Behind a small hatch in a robot's connector plate sit a battery and the brake-release buttons. The joint under the hatch must keep out dust and splashes, IP54.

- Hatch: 2 mm steel, 156 by 54 mm, corner radius 5.
- Opening in the plate, on the same centre: 112 by 38 mm, corner radius 4. It must stay fully open.
- Two M4 screws on the long centre line, 70 mm either side of the middle. Each passes through a steel sleeve, 8 mm outside, that holds the hatch 2 mm off the plate.
- The hatch is held only at these two points and bows a little between them.
- It's opened now and then for a battery, and the seal should survive that.
- Quantity: 300 a year.

The sleeves fix the closed gap at 2 mm, so the seal has to be thicker than that and soft enough not to lift the hatch between its two screws. I use 3 mm closed-cell EPDM foam. It is squeezed by a third at the sleeves, which leaves some squeeze where the hatch bows at mid-length. Closed cells don't soak up water, and the foam springs back after the hatch has been opened.

The outline follows the hatch and the window follows the opening. That gives sealing lands 8 mm wide along the sides and 22 mm at the ends. The two holes are 8.5 mm, so the sleeves drop through without dragging the foam.

It is laser cut from sheet, which needs no cutting die for 300 pieces.

CAD program (build123d, mm):

```python
"""Hatch gasket."""

import math
from build123d import *

HATCH_GASKET = (3, 2)
SLEEVE_D = 8
HATCH = (156, 54, 2)
HATCH_PITCH = 140
HATCH_WINDOW = (112, 38)
UP = (0, 0, 1)
ON = (Align.CENTER, Align.CENTER, Align.MIN)


def machine(*features):
    if features:
        add([solid for feature in features for solid in feature.solids()], mode=Mode.SUBTRACT)


def outline(points, plane=Plane.XY):
    """A polygon whose corners (x, y, radius) are rounded."""
    points = points if sum(a[0] * b[1] - a[1] * b[0] for a, b in zip(points, [*points[1:], points[0]])) > 0 else points[::-1]
    corners, edges, ends = [Vector(p[0], p[1]) for p in points], [], []
    for k, p in enumerate(points):
        here, r = corners[k], p[2] if len(p) > 2 else 0
        a, b = (corners[k - 1] - here).normalized(), (corners[(k + 1) % len(points)] - here).normalized()
        half = math.acos(max(-1, min(1, a.dot(b)))) / 2
        ends.append((here + a * (r / math.tan(half)), here + b * (r / math.tan(half))))
        edges.append(Edge.make_three_point_arc(ends[-1][0], here + (a + b).normalized() * (r / math.sin(half) - r), ends[-1][1]) if r else None)
    sides = [Edge.make_line(ends[k - 1][1], ends[k][0]) if (ends[k - 1][1] - ends[k][0]).length > 1e-6 else None for k in range(len(points))]
    return Face(Wire([e for pair in zip(sides, edges) for e in pair if e is not None])).moved(plane.location)


def pad(x0, x1, y0, y1, r=0):
    return outline([(x0, y0, r), (x1, y0, r), (x1, y1, r), (x0, y1, r)])


def centred(size, r, at=(0, 0)):
    return pad(at[0] - size[0] / 2, at[0] + size[0] / 2, at[1] - size[1] / 2, at[1] + size[1] / 2, r)


HATCH_SCREWS = [(way * HATCH_PITCH / 2, 0, 0) for way in (-1, 1)]
face = centred(HATCH, 5)
thick = HATCH_GASKET[0]
holes = [(HATCH_SCREWS, SLEEVE_D + 0.5)]
windows = [centred(HATCH_WINDOW, 4)]
drilled = ()

with BuildPart() as p:
    extrude(face, thick, dir=UP)
    for points, d in holes:
        with Locations(*[(q[0], q[1], 0) for q in points]):
            Cylinder(d / 2, thick, align=ON, mode=Mode.SUBTRACT)
    for window in windows:
        extrude(window, thick, dir=UP, mode=Mode.SUBTRACT)
    machine(*drilled)

result = p.part
```
